A cart transport robot has a sprung rocker on each side. This cross member takes the push of both springs, up to 800 N each, and the end stops of both rockers. Datum: the robot's centre plane; heights from the floor.

- It joins two 5 mm mild steel side plates, 386 mm apart inside.
- Spring seats, 46 mm across with a 25.1 mm press-in collar, bear on its underside at 118 mm height, 148 mm to each side.
- An M10 rod rises through each seat and past the member. It swings 6 mm fore and aft.
- Rubber buffers with M6 studs hang from the underside at 108 mm to each side. Each takes up to 6 kN if a castor hangs over an edge.
- Rebound buffers on the rods, 36 mm across, press down on its top with up to 5 kN.
- Cable ducts at 190 mm height stand on M5 spacers, 34 mm to each side.
- 40 a year.

The member is a beam with access only from outside. I saw it from 50 x 40 x 3 mm box tube in S235, which welds to the side plates. The 50 mm width holds the 46 mm spring seats.

With 6 kN on both buffers, 85 mm from the plates, and 800 N on both springs, 45 mm from them, the bending moment is 546 N m. At the buffer holes the section modulus is about 5,000 mm³, which gives 109 MPa against a yield of 235.

The seats' holes are reamed to 25 mm through both walls. The lower one grips the collar. The upper one leaves the 10 mm rod 7.5 mm each way, and it needs 6. These holes cut the section most, but they lie nearer the plates, where the stress is about 94 MPa.

No nut can be held inside a closed tube. So the buffers get countersunk 9 mm holes for M6 rivet nuts, and the duct spacers 7 mm holes for M5.

CAD program (CadQuery, mm):

```python
"""Spring tube."""

import cadquery as cq

RIGHT, LEFT = -1, 1
SIDES = (RIGHT, LEFT)
RIVET_HOLE, RIVET_SINK, RIVET_L = {5: 7, 6: 9}, 1.5, {5: 11, 6: 13}  # countersunk rivet nuts
FRAME_IN = 193
CROSS_W = 50
CROSS_H = 40
CROSS_WALL = 3
ROCKER_IN = 102
ROCKER_T = 12
SPRING_Y = 148
CUP_HOLE = 25
BUFFER_Y = ROCKER_IN + ROCKER_T / 2
DUCT_Y = 34


def rivet_holes(body, size, face, places):
    """Through one wall of a tube, from places on its outside."""
    return (
        body.faces(face)
        .workplane(origin=(0, 0, 0))
        .pushPoints(places)
        .cskHole(RIVET_HOLE[size], RIVET_HOLE[size] + 2 * RIVET_SINK, 90, depth=RIVET_L[size])
    )


def box_tube(width, height, wall, length):
    bore = (
        cq.Workplane("XY")
        .box(width - 2 * wall, length, height - 2 * wall)
        .edges("|Y")
        .fillet(wall / 2)
    )
    return (
        cq.Workplane("XY")
        .box(width, length, height)
        .edges("|Y")
        .fillet(1.5 * wall)
        .cut(bore)
    )


def make_spring_tube():
    """The cross tube on which the rockers' springs and buffers bear. The origin is its middle, on the robot's centre plane and 138 mm above the floor."""
    tube = (
        box_tube(CROSS_W, CROSS_H, CROSS_WALL, 2 * FRAME_IN)
        .faces(">Z")
        .workplane(origin=(0, 0, 0))
        .pushPoints([(0, s * SPRING_Y) for s in SIDES])
        .hole(CUP_HOLE)
    )
    tube = rivet_holes(tube, 5, ">Z", [(0, s * DUCT_Y) for s in SIDES])
    tube = rivet_holes(tube, 6, "<Z", [(0, s * BUFFER_Y) for s in SIDES])
    return tube


result = make_spring_tube()
```
